- Job: hold a robot's wiring on the vertical axis of its base, so that the length above can twist by 170° each way as the arm turns
- Wiring: a bundle 12.4 mm thick, centred on that axis, held by a cable tie
- Tie point: at least 80 mm below the motor plate, to leave enough free length above
- Fixing: two M4 threads in the underside of the motor plate, 28 mm behind the axis and 8 mm to each side
- Neighbours: the motor's side is 38 mm behind the axis; the base's bottom lid is 139 mm below the plate
- Load: up to 10 N at the tie, in any direction, as the bundle twists
- Must not cut or chafe the wires
- Dry inside the base; 800 a year

The tie hangs far below its screws and to one side of them, so a strip with one square bend is the shortest way between the two. It is laser-cut from 2 mm mild steel, 28 mm wide, bent once and zinc-plated.

The foot ends 35 mm behind the axis, 3 mm short of the motor. The upright's face is 7 mm off the axis; the bundle's radius is 6.2 mm, so it runs straight past. The strip hangs down 101 mm and the tie sits at 91 mm.

There, two notches leave a neck 8 mm wide and 12 mm high. The wider metal above and below keeps the tie from sliding. Deburring takes the sharpness off the edges near the wires.

A pull of 10 N across the strip bends its upright by 10 × 91³ / (3 × 210,000 × 18.7) = 0.6 mm, at about 49 MPa. Toward the motor, it also bends the 20 mm of foot between the screws and the upright. That adds 10 × 91² × 20 / (210,000 × 18.7) = 0.4 mm, so the tie moves about 1 mm in all. The two screw holes leave 19 mm of the foot's width, which carries 10 × 91 / (19 × 2² / 6) = 72 MPa, under a third of mild steel's 235 MPa yield strength.

The model, in CadQuery:

```python
"""J1 cable hanger. Holds the harness on the waist axis (J1, the base's vertical axis), at the bottom of the base.
That axis is x = y = 0, and x points forward. z = 0 is the base's underside; the motor plate's underside lies at z = 143"""

import cadquery as cq

CLEAR = {3: 3.4, 4: 4.5, 5: 5.5, 6: 6.6, 8: 9}
DECK_LOW = 188
POST_L = 40
J1_PLATE_T = 5
J1_MOTOR_Z = DECK_LOW - POST_L - J1_PLATE_T
HANGER_SCREWS, HANGER_X, HANGER_END = [(-28, -8), (-28, 8)], -7, 42
CLAMP_T = 2

x, z = HANGER_X - 2 * CLAMP_T, J1_MOTOR_Z - 2 * CLAMP_T

hanger = (
    cq.Workplane("XZ")
    .moveTo(-35, J1_MOTOR_Z)
    .lineTo(x, J1_MOTOR_Z)
    .tangentArcPoint((HANGER_X, z), relative=False)
    .lineTo(HANGER_X, HANGER_END)
    .lineTo(HANGER_X - CLAMP_T, HANGER_END)
    .lineTo(HANGER_X - CLAMP_T, z)
    .tangentArcPoint((x, J1_MOTOR_Z - CLAMP_T), relative=False)
    .lineTo(-35, J1_MOTOR_Z - CLAMP_T)
    .close()
    .extrude(14, both=True)
)

notches = (
    cq.Workplane("YZ", origin=(HANGER_X - CLAMP_T, 0, HANGER_END + 10))
    .pushPoints([(-14, 0), (14, 0)])
    .rect(20, 12)
    .extrude(CLAMP_T)
    .edges("|X")
    .fillet(2)
)

screws = (
    cq.Workplane("XY", origin=(0, 0, z))
    .pushPoints(HANGER_SCREWS)
    .circle(CLEAR[4] / 2)
    .extrude(J1_MOTOR_Z - z)
)

result = hanger.cut(notches).cut(screws)
```
